Shaft of a 3 kW servo motor with brake and encoder; 3,000 a year. z runs rearwards from the mounting face, in mm.

- Output end: 22 h6, z -55 to -5; key 8 x 7 x 42 centred at -31; M5 thread in the tip.
- Shaft seal, optional: for a 30 mm shaft, z -3 to 4.5.
- Front bearing: bore 30, z 9.5 to 25.5, pressed on from the front.
- Rotor core with end rings: bore 32, z 34 to 122, pressed on from the rear; key 10 x 8 x 70 at 78.
- Brake hub: bore 25, z 148 to 170, held both ways; key 8 x 7 x 20 at 159.
- Rear bearing: bore 20, z 216 to 230, held both ways.
- Encoder hub: bore 10, from z 233.5, 7.5 deep; M3 set screw at 237.5, in line with the keys.
- A guide mandrel screws into the rear end.
- Loads: 28.7 N m, 490 N sideways at z -30, 196 N lengthwise.

The core, both hubs and the rear bearing go on from the rear, so the diameters fall in that direction from a 36 mm collar at z 25.5 to 34. The collar stops the bearing on one side and the core on the other. I turn the shaft from C45 bar and grind the seats.

The bearing seats are 0.01 mm over size and the core's seat 0.04 mm, for press fits. A 28 mm neck from z 124 gives the brake hub its shoulder, and the 25 mm seat ends as the rear bearing's shoulder. Circlip grooves, 1.3 mm wide, follow at z 170 and 230.

The weakest section in torsion is under the output keyway, 4 mm deep. On the 18 mm circle below it, 28.7 N m gives 25 MPa, little for C45.

All keyways face one way and are milled in one setting, together with a 1 mm flat for the encoder's screw. The rear end has an M4 thread for the mandrel.

The model, in CadQuery:

```python
"""Shaft."""

import math
import cadquery as cq

FIT = 0.04
LEAD_IN = 0.5
PITCH = {3: 0.5, 4: 0.7, 5: 0.8, 6: 1}
SHEET_T = 0.5
SHEETS = 160
STACK_AT, STACK_L = 38, SHEETS * SHEET_T
CORE_BORE = 32
CORE_FIT = 0.04
BALANCE_T = 4
FRONT_BEARING, FRONT_BEARING_AT = (30, 62, 16, 40), 9.5
REAR_BEARING, REAR_BEARING_AT = (20, 47, 14, 28.6), 216
REAR_BEARING_END = REAR_BEARING_AT + REAR_BEARING[2]
BEARING_CLIP = (19, 1.3, 1.2, 2.6, 4, 3.6, 2)
HUB_CLIP = (23.9, 1.3, 1.2, 3, 4.4, 3.6, 2)
OUTPUT_D, SHAFT_TIP, OUTPUT_END, TIP_THREAD_DEPTH = 22, -55, -5, 12
COLLAR_D, NECK_D, HUB_SEAT_D, ENCODER_SEAT_D = 36, 28, 25, 10
CORE_SEAT_END, HUB_AT, ENCODER_HUB_AT, SHAFT_END = 124, 148, 233.5, 240.5
END_THREAD_DEPTH = 10  # for the mandrel that guides the rotor into the stator
ENCODER_FIT, FLAT_DEPTH, FLAT_L = 0.01, 1, 6  # the flat clocks the code disc to the magnets
JOURNAL_FIT = 0.01  # k5
OUTPUT_KEY = (8, 7, 42, 4, -31, OUTPUT_D)
CORE_KEY = (10, 8, 70, 5, STACK_AT + STACK_L / 2, CORE_BORE)
HUB_KEY = (8, 7, 20, 4, 159, HUB_SEAT_D)
KEY_FIT = 0.03  # the shaft's keyways are P9
HUB_L = 22


def lean(height, angle):
    return height * math.tan(math.radians(angle))


def half_section(points):
    """A profile to revolve about z. A point is (r, z)."""
    return cq.Workplane("XZ").polyline(points).close()


def ring_section(inside, outside, start, end):
    return half_section([(inside / 2, start), (outside / 2, start), (outside / 2, end), (inside / 2, end)])


def drill_depth(size, depth):
    return depth + 2 * PITCH[size]


def tapped(size, depth):
    """A blind tapped hole from z = 0 down, with the tap drill's end."""
    core, end = (size - PITCH[size]) / 2, drill_depth(size, depth)
    return half_section([(0, 0), (size / 2, 0), (size / 2, -depth), (core, -depth), (core, -end), (0, -end - lean(core, 20))]).revolve()


def shaft_steps():
    """Diameter, start and end of each step, from the output end."""
    collar, core = FRONT_BEARING_AT + FRONT_BEARING[2], STACK_AT - BALANCE_T
    diameters = [OUTPUT_D, FRONT_BEARING[0] + JOURNAL_FIT, COLLAR_D, CORE_BORE + CORE_FIT, NECK_D, HUB_SEAT_D - FIT / 2, REAR_BEARING[0] + JOURNAL_FIT, ENCODER_SEAT_D - ENCODER_FIT]
    stations = [SHAFT_TIP, OUTPUT_END, collar, core, CORE_SEAT_END, HUB_AT, REAR_BEARING_AT, ENCODER_HUB_AT, SHAFT_END]
    return list(zip(diameters, stations, stations[1:]))


SHAFT_GROOVES = [(BEARING_CLIP[0], REAR_BEARING_END, REAR_BEARING_END + BEARING_CLIP[1]), (HUB_CLIP[0], HUB_AT + HUB_L, HUB_AT + HUB_L + HUB_CLIP[1])]
FLAT_Y = ENCODER_SEAT_D / 2 - FLAT_DEPTH

steps, outline = shaft_steps(), []
for k, (d, start, end) in enumerate(steps):
    rises, falls = k == 0 or steps[k - 1][0] < d, k == len(steps) - 1 or steps[k + 1][0] < d
    outline += [(d / 2 - LEAD_IN, start), (d / 2, start + LEAD_IN)] if rises else [(d / 2, start)]
    outline += [(d / 2, end - LEAD_IN), (d / 2 - LEAD_IN, end)] if falls else [(d / 2, end)]

shaft = half_section([(0, SHAFT_TIP), *outline, (0, SHAFT_END)]).revolve()
for d, start, end in SHAFT_GROOVES:
    shaft = shaft.cut(ring_section(d, COLLAR_D, start, end).revolve())
for width, _, length, depth, middle, seat in (OUTPUT_KEY, CORE_KEY, HUB_KEY):
    keyway = cq.Workplane("ZX", origin=(0, seat / 2 - depth, middle)).slot2D(length, width - KEY_FIT).extrude(depth + 1)
    shaft = shaft.cut(keyway)
flat = (
    cq.Workplane("XY")
    .box(ENCODER_SEAT_D, FLAT_DEPTH, FLAT_L, centered=(True, False, False))
    .translate((0, FLAT_Y, SHAFT_END - FLAT_L))
)
shaft = shaft.cut(flat)
shaft = shaft.cut(tapped(5, TIP_THREAD_DEPTH).rotate((0, 0, 0), (1, 0, 0), 180).translate((0, 0, SHAFT_TIP)))
shaft = shaft.cut(tapped(4, END_THREAD_DEPTH).translate((0, 0, SHAFT_END)))

result = shaft
```
